- Bridges the two side beams of a cargo drone between its battery bays. It carries the battery bus and the posts of the catches that hold both packs down.
- Datum: middle of its underside; x across, y along.
- Beam faces at x = ±146, with M5 threads at y = ±20, 18 mm up.
- On top: catch posts at (±114, 0) and bus insulators at (±40, ±17), all M6 from below; a housing with M4 screws at (±117, ±28.5).
- Two power leads pass down at (82, ±17) in grommets for 22 mm holes.
- The bays leave a gap 84 mm wide.
- Load: two 15 kg packs pulling up at 1 g, 300 N over both posts.
- 100 a year.

Everything here hangs on one flat floor with holes, so a folded sheet does the job. I use 2 mm 5052, which bends without cracking.

- **Ends:** tabs 30 mm high turn up against the beams and take two M5 screws each.
- **Stiffness:** a flat strip 78 mm wide has a second moment of only 52 mm⁴. Lips 22 mm deep, turned down along both sides, raise it to about 9,100 mm⁴. They also stand round the screw heads under the floor.
- **Width:** 78 mm leaves 3 mm to each bay.
- **Corners:** the tabs are 66 mm wide and the lips stop 10 mm short of each end, so no two bends meet and the brake needs no special tool.

At 150 N per post, 32 mm from the beam, the bending is under 5 N m. Stiffness matters more here than strength.

CAD program (build123d, mm):

```python
"""Cross member."""

from functools import cache
from build123d import *

BEAM_X = 152
BEAM_W = 12
GROMMET_HOLE = 22
BAY_L = 200
BAY_HALF = BEAM_X - BEAM_W / 2
CROSS_Z, CROSS_W, CROSS_T, CROSS_TAB, CROSS_LIP, CROSS_SCREW_Y, CROSS_SCREW_Z = 780, 78, 2, 30, 22, 20, 798
LEAD_X = 40
HOUSING_SCREWS = [(x, y) for x in (-117, 117) for y in (-28.5, 28.5)]
BUS_Y = 17
BUS_END_X = 66
CATCHES = [(-114, 0), (114, 0)]
CLEAR = {3: 3.4, 4: 4.5, 5: 5.5, 6: 6.6, 8: 9, 10: 11}
ON_FLOOR = (Align.CENTER, Align.CENTER, Align.MIN)
CUT = Mode.SUBTRACT
OVER = Rot(180, 0, 0)


def rod(d, z0, z1, at=((0, 0),), on=Plane.XY, mode=Mode.ADD):
    with Locations(*[Location(on) * Pos(x, y, min(z0, z1)) for x, y in at]):
        Cylinder(d / 2, abs(z1 - z0), align=ON_FLOOR, mode=mode)


def bore(d, z0, z1, at=((0, 0),), on=Plane.XY):
    rod(d, z0, z1, at, on, CUT)


CROSS_SCREWS = [Vector(0, y, CROSS_SCREW_Z) for y in (-CROSS_SCREW_Y, CROSS_SCREW_Y)]


def channel(half, leg, t, r, on, length):
    """A bent U: its back's outside on y = 0, its legs toward +y, extruded both ways."""
    with BuildSketch(on, mode=Mode.PRIVATE) as section:
        with Locations((0, leg)):
            RectangleRounded(2 * half, 2 * leg, r + t)
            RectangleRounded(2 * (half - t), 2 * (leg - t), r, mode=CUT)
        with Locations((0, 2 * leg)):
            Rectangle(4 * half, 2 * leg, mode=CUT)
    extrude(section.sketch, length / 2, both=True)


INSULATORS = [(x, y) for x in (-LEAD_X, LEAD_X) for y in (-BUS_Y, BUS_Y)]
DROP_HOLES = [(BUS_END_X + 16, y) for y in (-BUS_Y, BUS_Y)]  # the rear trunk leaves downward


@cache
def make_cross_member():
    """Its floor's underside lies on z = 0; tabs up, lips down."""
    with BuildPart() as member:
        channel(BAY_HALF, CROSS_TAB, CROSS_T, CROSS_T, Plane.XZ, CROSS_W - 4 * CROSS_T - 4)
        channel(CROSS_W / 2, CROSS_LIP, CROSS_T, CROSS_T, Plane(Pos(0, 0, CROSS_T) * OVER * Location(Plane.YZ)), 2 * BAY_HALF - 20)
        bore(CLEAR[5], -BAY_L, BAY_L, [(p.Y, p.Z - CROSS_Z) for p in CROSS_SCREWS], Plane.YZ)
        bore(CLEAR[6], 0, CROSS_T, CATCHES + INSULATORS)
        bore(CLEAR[4], 0, CROSS_T, HOUSING_SCREWS)
        bore(GROMMET_HOLE, 0, CROSS_T, DROP_HOLES)
    return member.part


result = make_cross_member()
```
